Please design the body of a two-hole choker mouse trap; we need 60,000 a year, cheaply. Take x from the middle, y back from the front face, z up from the floor. The top is flat at z = 41.

- Mice enter at x = ±20, through passages 25 to 32 mm wide.
- Nooses 33.4 mm wide, of 1.4 mm wire, move vertically there between y = 8 and 15, from above the top down to the floor, hidden from the mouse.
- Bait hooks, 7 mm wide, hang from y = 40.5 to z = 7 and rock fore and aft.
- Spring tails, 1.4 mm thick: x = ±3.1 and ±36.9, y = 57.5, down to z = 24.5. Each brings 225 N·mm for weeks.
- A 1.2 mm rod end: x = 43.5, y = 40.5, down to z = 35.
- Slanting staples pull up with 9 N at y = 5; points at y = 0, z = 34.6.

Limits: 110 x 75 mm, 105 g. No moulds.

The body has to grip thin wires and stay under 105 g. Pine does both: about 170 cm³ at 0.5 g/cm³ is 85 g, where beech would be near 120 g. It is crosscut from planed stock to 95 x 64 x 41 mm and machined from the front and the top.

The tunnels are 28 mm across with their axes at z = 18. That leaves 4 mm of floor, and a roof at z = 32, below the staple points. They stop at 52 mm, so the spring tails stand in solid wood.

The nooses reach the floor, so their slot goes right through. One slot, 78 x 7 mm, serves both, with 3 mm corners left by the cutter. It leaves an 8 mm strip in front for the staples.

Holes of 12 mm let the hooks in and give them room to rock. The pilot holes are 0.15 mm smaller than their wires, for grip. The rod's hole is countersunk to 3 mm, which makes room for its bend.

CAD program (OpenSCAD, mm):

```openscad
// Block.

$fn = 96;

LENGTH = 95;
DEPTH = 64;
HEIGHT = 41;
STATIONS = [-20, 20];
TUNNEL_D = 28;
TUNNEL_Z = 18;
TUNNEL_DEPTH = 52; // blind end
SLOT_LENGTH = 78;
SLOT_WIDTH = 7;
SLOT_Y = 11.5;
SLOT_R = 3; // the corners keep the radius of a cutter that reaches through from the top
TRIGGER_D = 12;
TRIGGER_Y = 42;
GRIP = 0.15; // pilot holes are this much tighter than their wires
SPRING_WIRE = 1.4;
COIL_R = 3.5;
COIL_PITCH = 1.5;
COIL_TURNS = 6;
COIL_SPLAY = 15;
COIL_X = 13.5;
COIL_Y = 53;
TAIL_DEPTH = 16.5;
ROD_WIRE = 1.2;
ROD_HALF = 43.5;
ROD_Y = 40.5;
ROD_DEPTH = 6;
ROD_SEAT_D = 3;

eps = 0.01;

// Places of the holes that grip the springs' tails, at the outer ends of the coils.
function tail_places() =
    let (
        width = COIL_TURNS * COIL_PITCH,
        tail_x = COIL_X + width / 2 * cos(COIL_SPLAY) - COIL_R * sin(COIL_SPLAY),
        tail_y = width / 2 * sin(COIL_SPLAY) + COIL_R * cos(COIL_SPLAY)
    )
    [for (x = STATIONS, side = [-1, 1]) [x + side * tail_x, COIL_Y + tail_y]];

module tunnels() {
    for (x = STATIONS)
        translate([x, -eps, TUNNEL_Z])
            rotate([-90, 0, 0])
                cylinder(d = TUNNEL_D, h = TUNNEL_DEPTH + eps);
}

module slot() {
    translate([0, SLOT_Y, -eps])
        linear_extrude(HEIGHT + 2 * eps)
            offset(r = SLOT_R)
                offset(delta = -SLOT_R)
                    square([SLOT_LENGTH, SLOT_WIDTH], center = true);
}

// Blind hole down from the top face.
module hole(place, d, depth) {
    translate([place[0], place[1], HEIGHT - depth])
        cylinder(d = d, h = depth + eps);
}

// Conical 90 degree seat in the top face.
module seat(place, d) {
    translate([place[0], place[1], HEIGHT - d / 2])
        cylinder(r1 = 0, r2 = d / 2 + eps, h = d / 2 + eps);
}

difference() {
    translate([-LENGTH / 2, 0, 0])
        cube([LENGTH, DEPTH, HEIGHT]);
    tunnels();
    slot();
    for (x = STATIONS)
        hole([x, TRIGGER_Y], TRIGGER_D, HEIGHT - TUNNEL_Z);
    for (place = tail_places())
        hole(place, SPRING_WIRE - GRIP, TAIL_DEPTH);
    hole([ROD_HALF, ROD_Y], ROD_WIRE - GRIP, ROD_DEPTH);
    seat([ROD_HALF, ROD_Y], ROD_SEAT_D);
}
```
